Two rolled covers close a round robot body and meet at the rear. An upright there joins them and carries the electrics. Heights are from the body's underside, y from its axis toward the rear.

- Covers: 1.5 mm thick, inside radius 116 mm, with countersunk M4 at 4 degrees either side of the middle, at heights 22, 160, 260, 360, 460 and 560.
- Electrics tray, about 3 kg: lies against y = 98, with M4 at x = 0, heights 140, 420 and 535.
- Base plate: top at height 12, one M5 from below at (0, 106).
- Corner block at the top: face at y = 98, M5 threads at x = ±6.5, height 578.5. The body ends at 588.5.
- A 12 mm push button at height 510, head 14 by 1.8 mm, nut 14 mm across flats. It must not stand out of the covers.
- 200 a year, indoors.

The section is the same over the whole height, and 200 pieces of 576.5 mm use about 115 m a year, so I have it extruded in 6063, then saw, mill and drill it.

The back follows the covers' 116 mm radius, and the front is flat at y = 98 for the tray. A width of 30 mm gives each cover about 15 mm to lie on, with its screws 8 mm from the joint. The section is 18 mm deep in the middle, enough for blind threads from both sides. The two M5 heads at the top sink 6 mm, so the covers pass over them.

For the button I sink the outside by 1 mm and leave a 4 mm wall. Its head then ends 0.7 mm inside the covers' surface. A 20 mm pocket behind takes the nut, which measures 16.2 mm over its corners.

The model, in FreeCAD:

```python
"""Rear strip."""

import math
import FreeCAD as App
import Part
from FreeCAD import Vector

BODY_D, BODY_H = 235, 588.5
BODY_R = BODY_D / 2
BASE_T = 12
COVER_T = 1.5
COVER_R = BODY_R - COVER_T
REAR_SCREWS_AT = 86
COVER_SCREW_Z = [160 + 100 * k for k in range(5)]
FOOT_SCREW_Z = 22
STRIP_W, STRIP_FACE, STRIP_SCREW_Y = 30, 98, 106  # rear strip
RELEASE_Z = 510
RELEASE_SEAT = 115
RELEASE_WALL = 4
RELEASE_ROOM = 20
CORNER_S = 20
CORNER_IN = 6.5
TRAY_SCREW_Z = (140, 420, 535)
THREAD = {2: (0.4, 1.6, 2.4, 3.8, 1.5), 2.5: (0.45, 2.05, 2.9, 4.5, 2), 3: (0.5, 2.5, 3.4, 5.5, 2.5), 4: (0.7, 3.3, 4.5, 7, 3),
          5: (0.8, 4.2, 5.5, 8.5, 4), 6: (1, 5, 6.6, 10, 5), 8: (1.25, 6.8, 9, 13, 6)}
OVER = 1  # cutters start this far outside the face
Y = Vector(0, 1, 0)
Z = Vector(0, 0, 1)


def polar(r, angle):
    return r * math.cos(math.radians(angle)), r * math.sin(math.radians(angle))


def both(x, *rest):
    """A place and its mirror image across the middle."""
    return [(-x, *rest), (x, *rest)]


def facing(way, points):
    """Places on a face whose outside lies toward way."""
    return [(Vector(*p), way) for p in points]


def radial(r, angle, z):
    """A place on a cylinder, facing outward."""
    return Vector(*polar(r, angle), z), Vector(*polar(1, angle), 0)


def drilled(places, d, depth):
    return [Part.makeCylinder(d / 2, depth + OVER, p + way * OVER, -way) for p, way in places]


def tapped(places, m, reach):
    """Blind threads for screws that reach so far in."""
    pitch, drill = THREAD[m][:2]
    return drilled(places, m, reach + 2 * pitch) + drilled(places, drill, reach + 4 * pitch)


def cleared(places, m, depth):
    return drilled(places, THREAD[m][2], depth)


def counterbored(places, m, depth, sink):
    head = math.ceil(THREAD[m][3] * 2 + 1) / 2 + (m > 4) / 2
    return drilled(places, head, sink) + cleared(places, m, depth)


def cone(places, d):
    """A countersink of 90 degrees, d across at the face."""
    return [Part.makeCone(0.5, d / 2 + 0.3, d / 2 - 0.2, p + way * (0.5 - d / 2), way) for p, way in places]


REAR_SCREWS = [(REAR_SCREWS_AT, z) for z in [FOOT_SCREW_Z, *COVER_SCREW_Z]]
CORNER_Z = BODY_H - CORNER_S / 2


def round_the_body(screws, r, sides=(1, -1)):
    return [radial(r, angle if side > 0 else 180 - angle, z) for side in sides for angle, z in screws]


def cover_threads(screws):
    """The heads sink through the thin cover into the frame."""
    return tapped(round_the_body(screws, COVER_R + 0.2), 4, 6.7) + cone(round_the_body(screws, COVER_R), 6.4)


def strip_blank():
    height = BODY_H - BASE_T
    body = Part.makeCylinder(COVER_R, height, Vector(0, 0, BASE_T))
    blank = body.common(Part.makeBox(STRIP_W, BODY_R, height, Vector(-STRIP_W / 2, STRIP_FACE, BASE_T)))
    return blank.makeFillet(1, [e for e in blank.Edges if e.BoundBox.ZLength > height / 2])


release = facing(Y, [(0, COVER_R, RELEASE_Z)])
release_room = facing(-Y, [(0, STRIP_FACE, RELEASE_Z)])

holes = cover_threads(REAR_SCREWS)
holes += tapped(facing(-Y, [(0, STRIP_FACE, z) for z in TRAY_SCREW_Z]), 4, 6)
holes += counterbored(facing(Y, both(CORNER_IN, COVER_R, CORNER_Z)), 5, COVER_R - STRIP_FACE, 6)
holes += tapped(facing(-Z, [(0, STRIP_SCREW_Y, BASE_T)]), 5, 8)
holes += drilled(release, 14.5, COVER_R - RELEASE_SEAT)
holes += drilled(release, 12.2, COVER_R - STRIP_FACE)
holes += drilled(release_room, RELEASE_ROOM, RELEASE_SEAT - RELEASE_WALL - STRIP_FACE)

strip = strip_blank().cut(holes).removeSplitter()

result = strip
Part.show(result)
```
